Design the hub that joins the four arms of a small quadcopter. Datum: craft centre, x left, y to the tail, z up from the arms' axis.

- Arms: 5 mm square tubes at 45 degrees to x and y, inner ends 12 mm from the centre, each removable.
- Circuit board: underside at z = 6, in soft grommets (6.4 mm across, 3.4 mm bore, 2 mm below and 1.2 mm above a 1 mm board) at (±11, ±19).
- Canopy: 2 mm screws from below at (±32, -6), z = 10; (0, -36), z = 21; (0, 36), z = 20.
- Battery tray: against z = -3.7, 2 mm screws at (±23, ±9). The pack slides in beneath from behind.
- Battery socket: 10.2 x 5.2 x 13.7 mm, mouth at y = 65, centre z = 2.6, with a gripping recess 0.4 mm deep, 9.2 to 12.2 mm from the mouth, and its two left edges cut by 1.2 mm. It takes the plug's push and pull.
- Battery leads: two, 2.2 mm across, from the socket to the board, gripped at (±5.2, 33), z = 10.

Hard landing: 20 N up on each foot, 197 mm out. Dry outdoor use. 50,000 a year.

The landing load rules. Two closed beams cross the middle, 8 mm wide and 8.7 mm high with the 1.2 mm floor that joins them. Beside the board's posts, 21 mm out, the moment is 20 N x 176 mm = 3.5 N·m. At a section modulus of about 115 mm³ that is 31 MPa, close enough to the strength of ABS to need a drop test.

ABS, injection moulded, puts sockets, posts and tail in one piece; each tube's socket needs a slide. The sockets are 5.1 mm square and 28 mm deep, with a 1 mm slit at the mouth that a screw draws shut, so a tube can be replaced.

The board's spigots end 0.4 mm below the grommets' tops, so its 1.7 mm screws squeeze the rubber lightly through 5 mm washers; their heads alone, 3.2 mm across, would sink into the bores. The canopy's posts are hollow to pass screw and driver from below. Behind, a tail with a 20 degree ramp leads the pack in. Its hooks hold the battery socket, and ribs and stops take the plug's force.

CAD program (CadQuery, mm):

```python
"""Centre frame."""

import math
import cadquery as cq

ROTORS = [("front left", -45, -1, 49), ("front right", -135, 1, 128), ("rear right", 135, -1, 219), ("rear left", 45, 1, -39)]
DRAFT = 0.6
WALL = 1.2
PILOT = {1.4: 1.1, 1.7: 1.35, 2: 1.6}  # for thread-forming screws
CLEAR = {1.4: 1.6, 1.7: 1.9, 2: 2.2}
BOSS = {1.4: 3.2, 1.7: 3.8, 2: 4.4}
CANOPY_POSTS = [(32, -6, 10), (-32, -6, 10), (0, -36, 21), (0, 36, 20)]  # x, y, height of the joint
SPAR = 5
SPAR_FROM = 12
SPAR_SEAT = SPAR + 0.1  # the sockets, before their screws draw them shut
SLIT = 1
FRAME_D, FRAME_FLOOR, FRAME_TOP, FRAME_BEAM, FRAME_CORE = 70, -SPAR / 2 - WALL, 5, 8, 4
SOCKET_MOUTH, FRAME_SLIT, FRAME_CLAMP = 40, 10, (36, 5.6)
SHELF_RAMP, SHELF_RISE, SHELF_KERB, SHELF_HOOK, SHELF_BARB = (41, 48), 2.5, 3, (58, 62.5), 0.4  # the tail that leads the pack in and holds its socket
POST_D, POST_WELL = 7.2, 4.6
BOARD_THICK = 1.0
BOARD_Z = 6
BOARD_HOLES = (22, 38)
DAMPER_D = 6.4
DAMPER_BORE = 3.4
DAMPER_UNDER = 2
DAMPER_OVER = 1.2
DAMPER_SQUEEZE = 0.4
SPIGOT_TOP = BOARD_Z + BOARD_THICK + DAMPER_OVER - DAMPER_SQUEEZE
POWER_LEAD, COMB = 2.2, (5.2, 33, 10)  # the comb grips the battery leads on their way to the board
TRAY_SCREWS = (46, 18)
PLUG = (10.2, 5.2)
PLUG_CORNER = 1.2
SOCKET_LENGTH = 13.7
PLUG_WAIST = (-12.2, -9.2, 0.4)
PLUG_AT = (0, 65, FRAME_FLOOR + SHELF_RISE + WALL + PLUG[1] / 2)


def peg(points, d, z0, z1, draft=DRAFT):
    """A round boss or hole at each of the points: d across at z0, narrowing by its draft toward z1."""
    height = abs(z1 - z0)
    start, way = cq.Vector(0, 0, z0), cq.Vector(0, 0, 1 if z1 > z0 else -1)
    if draft:
        solid = cq.Solid.makeCone(d / 2, d / 2 - height * math.tan(math.radians(draft)), height, start, way)
    else:
        solid = cq.Solid.makeCylinder(d / 2, height, start, way)
    return cq.Workplane("XY").pushPoints(points).eachpoint(lambda loc: solid.moved(loc))


def slab(x, y, z):
    """A block between two values on each axis."""
    return (
        cq.Workplane("XY")
        .box(abs(x[1] - x[0]), abs(y[1] - y[0]), abs(z[1] - z[0]))
        .translate((sum(x) / 2, sum(y) / 2, sum(z) / 2))
    )


def corners(spans):
    return [(x * spans[0] / 2, y * spans[1] / 2) for x, y in ((1, -1), (-1, -1), (-1, 1), (1, 1))]


def frame_socket(heading, side):
    """The room for a spar, the narrower core beyond its stop, and the slit that its clamp screw draws shut. Two cores meet in the middle; the other two end at their wall."""
    end = 0 if side > 0 else FRAME_BEAM / 2 - 0.4
    core = cq.Workplane("ZY", origin=(SPAR_FROM, 0, 0)).rect(SPAR_SEAT, FRAME_CORE).extrude(SPAR_FROM - end, taper=DRAFT)
    mouth = cq.Workplane("ZY", origin=(SOCKET_MOUTH + 0.1, 0, 0)).rect(SPAR + 0.7, SPAR + 0.7).extrude(0.7, taper=30)
    return (
        slab((SPAR_FROM, SOCKET_MOUTH + 1), (-SPAR_SEAT / 2, SPAR_SEAT / 2), (-SPAR_SEAT / 2, SPAR_SEAT / 2))
        .union(core)
        .union(mouth)
        .union(slab((SOCKET_MOUTH - FRAME_SLIT, SOCKET_MOUTH + 1), (0, side * (FRAME_CLAMP[1] + 3)), (0.5, 0.5 + SLIT)))
        .rotate((0, 0, 0), (0, 0, 1), heading)
    )


SHELF_INSIDE = PLUG[0] / 2 + 0.05
SHELF_OUTSIDE, SHELF_END, SHELF_TOP = SHELF_INSIDE + WALL + 0.15, PLUG_AT[1] - 0.5, PLUG_AT[2] + PLUG[1] / 2 + 0.05


def shelf_line(lift):
    """The tail's underside, raised by lift; its ramp of 20 degrees turns the pack's upper edge down into the bay."""
    return [(y, FRAME_FLOOR + rise + lift) for y, rise in zip((COMB[1], *SHELF_RAMP, SHELF_END), (0, 0, SHELF_RISE, SHELF_RISE))]


def shelf_underside():
    """The room under the tail, and the windows under the hooks, which follow the socket's one square and one cut corner."""
    socket = [(-PLUG[0], FRAME_FLOOR), (SHELF_INSIDE + 1, FRAME_FLOOR), (SHELF_INSIDE + 1, SHELF_TOP - PLUG_CORNER - 1), (SHELF_INSIDE - PLUG_CORNER, SHELF_TOP), (-PLUG[0], SHELF_TOP)]
    room = (
        cq.Workplane("YZ")
        .polyline([*shelf_line(0)[1:], (SHELF_END, FRAME_FLOOR)])
        .close()
        .extrude(SHELF_OUTSIDE, both=True)
    )
    return (
        cq.Workplane("XY", origin=(0, 0, FRAME_FLOOR))
        .pushPoints([(side * (SHELF_INSIDE - 0.6), sum(SHELF_HOOK) / 2) for side in (1, -1)])
        .rect(1.4, SHELF_HOOK[1] - SHELF_HOOK[0] + 0.8)
        .extrude(SHELF_TOP - FRAME_FLOOR, taper=DRAFT)
        .intersect(cq.Workplane("XZ").polyline(socket).close().extrude(-SHELF_END))
        .union(room)
    )


def frame_shelf():
    """The tail. The battery's socket snaps in from above, against two stops and with a rib in its waist, so that the plug's push and pull end here."""
    outside, seat, back = SHELF_OUTSIDE, shelf_line(WALL)[-1][1], PLUG_AT[1] - SOCKET_LENGTH
    waist = (PLUG_AT[1] + PLUG_WAIST[0] + 0.05, PLUG_AT[1] + PLUG_WAIST[1] - 0.05)
    kerb = [(SHELF_INSIDE, FRAME_FLOOR), (outside, FRAME_FLOOR), (outside - 0.08, SHELF_KERB), (SHELF_INSIDE + 0.08, SHELF_KERB)]
    tip = PLUG[0] / 2 - SHELF_BARB - 0.05
    # the hook's lead-in
    lead_in = (
        cq.Workplane("XZ")
        .moveTo(tip, SHELF_TOP + 0.4)
        .line(2 * math.tan(math.radians(30)), 2)
        .lineTo(tip, SHELF_TOP + 2.4)
        .close()
        .extrude(-SHELF_END)
    )
    hook = (
        cq.Workplane("XY", origin=(0, 0, seat))
        .moveTo((tip + outside) / 2, sum(SHELF_HOOK) / 2)
        .rect(outside - tip, SHELF_HOOK[1] - SHELF_HOOK[0])
        .extrude(SHELF_TOP + 1.4 - seat, taper=DRAFT)
        .cut(lead_in)
    )
    return (
        cq.Workplane("YZ")
        .polyline(shelf_line(0) + shelf_line(WALL)[::-1])
        .close()
        .extrude(outside, both=True)
        .union(hook)
        .union(cq.Workplane("XZ", origin=(0, COMB[1], 0)).polyline(kerb).close().extrude(COMB[1] - waist[1]))
        .union(slab((SHELF_INSIDE - PLUG_CORNER, outside - 0.5), (back - WALL, back - 0.05), (seat, SHELF_KERB)))
        .union(slab((SHELF_INSIDE - PLUG_WAIST[2], outside - 0.5), waist, (seat, SHELF_KERB)))
        .union(slab((0, outside - 0.5), waist, (seat, seat + PLUG_WAIST[2] - 0.05)))
        .mirror("YZ", union=True)
        .cut(shelf_underside())
    )


def frame_wells():
    """The hollows of the posts through which the canopy's screws are driven, and the cores of the board's posts."""
    wells = peg(corners(BOARD_HOLES), CLEAR[2] + 0.6, FRAME_FLOOR, 1)
    for x, y, z in CANOPY_POSTS:
        wells = wells.add(peg([(x, y)], POST_WELL + 0.2, FRAME_FLOOR, z - WALL))
    return wells


floor = FRAME_FLOOR + WALL
frame = (
    cq.Workplane("XY", origin=(0, 0, FRAME_FLOOR))
    .circle(FRAME_D / 2)
    .extrude(WALL)
    .pushPoints([post[:2] for post in CANOPY_POSTS])
    .circle(POST_D / 2 + 1.4)
    .extrude(WALL)
)
rim = (
    cq.Workplane("XZ")
    .polyline([(FRAME_D / 2, floor), (FRAME_D / 2 - 0.1, floor + 3), (FRAME_D / 2 - WALL, floor + 3), (FRAME_D / 2 - WALL - 0.1, floor)])
    .close()
    .revolve(360, (0, 0), (0, 1))
)
frame = frame.union(rim)

# Two closed beams carry the arms' bending across. With the floor each has a section modulus of 115 mm3, and bears 4.8 N m, or 27 N on each foot in a hard landing.
beam = (
    cq.Workplane("XY", origin=(0, 0, FRAME_FLOOR))
    .rect(2 * SOCKET_MOUTH, FRAME_BEAM + 0.1)
    .extrude(FRAME_TOP - FRAME_FLOOR, taper=DRAFT)
)
for turn in (45, -45):
    frame = frame.union(beam.rotate((0, 0, 0), (0, 0, 1), turn))

for _, heading, side, _ in ROTORS:
    clamp = (
        cq.Workplane("XY", origin=(0, 0, FRAME_FLOOR))
        .moveTo(FRAME_CLAMP[0], side * FRAME_CLAMP[1] / 2)
        .slot2D(FRAME_CLAMP[1] + BOSS[2], BOSS[2], 90)
        .extrude(FRAME_TOP - FRAME_FLOOR, taper=DRAFT)
    )
    screw = [(FRAME_CLAMP[0], side * FRAME_CLAMP[1])]
    frame = (
        frame.union(clamp.rotate((0, 0, 0), (0, 0, 1), heading))
        .cut(frame_socket(heading, side))
        .cut(peg(screw, CLEAR[1.7], 1, FRAME_TOP, draft=0).rotate((0, 0, 0), (0, 0, 1), heading))
        .cut(peg(screw, PILOT[1.7] + 0.05, 1, FRAME_FLOOR).rotate((0, 0, 0), (0, 0, 1), heading))
    )

frame = frame.union(frame_shelf())

board = corners(BOARD_HOLES)
frame = (
    frame.cut(peg(board, DAMPER_D + 1, FRAME_TOP, BOARD_Z - DAMPER_UNDER - 0.3, draft=5))  # keeps the beam off the damper
    .union(peg(board, DAMPER_D - 0.8, floor, BOARD_Z - DAMPER_UNDER))
    .union(peg(board, DAMPER_BORE + 0.05, BOARD_Z - DAMPER_UNDER, SPIGOT_TOP))
    .cut(peg(board, PILOT[1.7] + 0.05, SPIGOT_TOP, 1))
)

comb = (
    cq.Workplane("XY", origin=(0, COMB[1], floor))
    .rect(2 * COMB[0] + POWER_LEAD + 3.6, 1.8)
    .extrude(COMB[2] + POWER_LEAD - floor, taper=DRAFT)
)
leads = (
    cq.Workplane("XZ", origin=(0, COMB[1], 0))
    .pushPoints([(side * COMB[0], COMB[2] + POWER_LEAD) for side in (1, -1)])
    .slot2D(3 * POWER_LEAD - 0.2, POWER_LEAD - 0.2, 90)
    .extrude(2, both=True)
)
frame = frame.union(comb).cut(leads)

tray = corners(TRAY_SCREWS)
frame = frame.union(peg(tray, BOSS[2], floor, floor + 4.5)).cut(peg(tray, PILOT[2] + 0.05, floor + 4.5, FRAME_FLOOR))

for x, y, z in CANOPY_POSTS:
    frame = frame.union(peg([(x, y)], POST_D, floor, z)).cut(peg([(x, y)], CLEAR[2], z - WALL, z, draft=0))
frame = frame.cut(frame_wells())

result = frame
```
